This wheel pulls the track of a small toy vehicle, 64 mm for each turn. The track is a chain of acetal links with rods 1.5 mm thick, 6.4 mm apart and 4.4 mm long between the links' cheeks; the treads' inner edges pass 11.8 mm from the axis. The wheel slides by hand onto a cross axle, 4.7 mm over the arms with arms 1.8 mm thick, and must turn with it. Gears on the same axle start 4.1 mm to either side of the track's middle plane and locate the wheel endwise. Peak pull is 3.2 N, or 33 N mm at the axle. It runs dry, indoors, in rooms of varying humidity. Two per vehicle make 40,000 a year.

Sixty-four millimetres a turn is ten rods, which lie on a radius of 3.2 / sin 18° = 10.36 mm. I use 20 module-1 teeth and let every second gap take a rod, so either set of ten gaps will serve. The tips reach 11 mm, 0.8 mm short of the treads.

The toothed rim is 3.7 mm wide, which leaves 0.35 mm to each cheek. The hub is 7.8 mm long and fills the space between the neighbouring gears, so they hold the teeth in the middle of the track. Four spokes 1.2 mm thick join hub and rim and keep the sections thin for moulding.

Nylon runs well against acetal without grease, but it swells in room air. The bore therefore grips the axle's tips on a 2 mm land moulded 0.05 mm tight, and eases to about 0.02 mm as the piece takes up moisture. The mould parts in the middle of the teeth and fills at the hub, so no tooth carries a gate mark.

CAD program (CadQuery, mm):

```python
"""Sprocket."""

import math
import cadquery as cq

PITCH = 8
GAP = 0.1  # hub and gears each stand this far inside their own 8 mm of axle, which leaves 0.2 between them
UNIT = PITCH - 2 * GAP
GRIP = 0.02  # interference on the cross axle's tips; the moulds hold these faces to 0.01
DRAFT = 0.6
BOSS_D = 6.8
AXLE_D = 4.7  # the nominal 4.8, less 0.1 so that it runs in a pin hole with 0.2 of play
AXLE_ARM = 1.8
SLOT_PLAY, MOUTH_D, LAND = 0.02, 4.84, 2  # cross bore: a gear, bush or connector slides on with 12 to 22 N
NYLON_SWELL = 0.03  # a nylon piece's land is moulded this much tighter, and opens by it as the piece is conditioned to room air before packing
MODULE = 1
PRESSURE_ANGLE = 20
BACKLASH = 0.15
WHEEL_TEETH = 20
SPROCKET_TIP = 11
WHEEL_RIM = 6.9
SPOKES = 4
SPROCKET_W = 3.7
WEB = 1.2


def cross_bore(swell=0):
    """Bore for a cross axle along z. Its arms slide in the slots; only their tips are gripped, by a short land between two tapers."""
    land = (AXLE_D - GRIP - swell) / 2
    upper = [(land, LAND / 2), (MOUTH_D / 2, PITCH / 2), (0, PITCH / 2)]
    lower = [(r, -z) for r, z in upper[::-1]]
    spacing = AXLE_D + AXLE_ARM + SLOT_PLAY
    corners = cq.Workplane("XY").rarray(spacing, spacing, 2, 2).box(AXLE_D, AXLE_D, PITCH)
    return (
        cq.Workplane("XZ")
        .polyline(lower + upper)
        .close()
        .revolve(360, (0, 0, 0), (0, 1, 0))
        .cut(corners)
    )


def polar(radius, angle):
    return radius * math.cos(angle), radius * math.sin(angle)


def flank(teeth, tip):
    """Points on one side of an involute tooth that lies along x: foot, base circle, middle and tip."""
    pitch, angle = MODULE * teeth / 2, math.radians(PRESSURE_ANGLE)
    base = pitch * math.cos(angle)
    involute = lambda a: math.tan(a) - a
    half = lambda r: (math.pi * MODULE - BACKLASH) / 4 / pitch + involute(angle) - involute(math.acos(base / r))
    return [polar(pitch - 1.6 * MODULE, half(base))] + [polar(r, half(r)) for r in (base, (base + tip) / 2, tip)]


def tooth(points, width):
    lower = [(x, -y) for x, y in points]
    return (
        cq.Workplane("XY", origin=(0, 0, -width / 2))
        .moveTo(*lower[1])
        .lineTo(*lower[0])
        .lineTo(*points[0])
        .lineTo(*points[1])
        .threePointArc(points[2], points[3])
        .lineTo(*lower[3])
        .threePointArc(lower[2], lower[1])
        .close()
        .extrude(width)
    )


one = tooth(flank(WHEEL_TEETH, SPROCKET_TIP), SPROCKET_W).val()
teeth = cq.Workplane("XY").polarArray(0, 0, 360, WHEEL_TEETH).eachpoint(lambda loc: one.moved(loc))
spokes = (
    cq.Workplane("XY")
    .polarArray(WHEEL_RIM - 1.5, 0, 360, SPOKES)
    .box(5, WEB, SPROCKET_W - 0.8)
)
boss = (
    cq.Workplane("XY")
    .circle(BOSS_D / 2)
    .extrude(UNIT / 2, taper=DRAFT)
    .mirror("XY", union=True)
)

gear = (
    cq.Workplane("XY", origin=(0, 0, -SPROCKET_W / 2))
    .circle(MODULE * (WHEEL_TEETH / 2 - 1.25))
    .circle(WHEEL_RIM + 0.4)
    .extrude(SPROCKET_W)
    .union(teeth)
    .union(spokes)
    .union(boss)
    .cut(cross_bore(swell=NYLON_SWELL))
)

result = gear
```
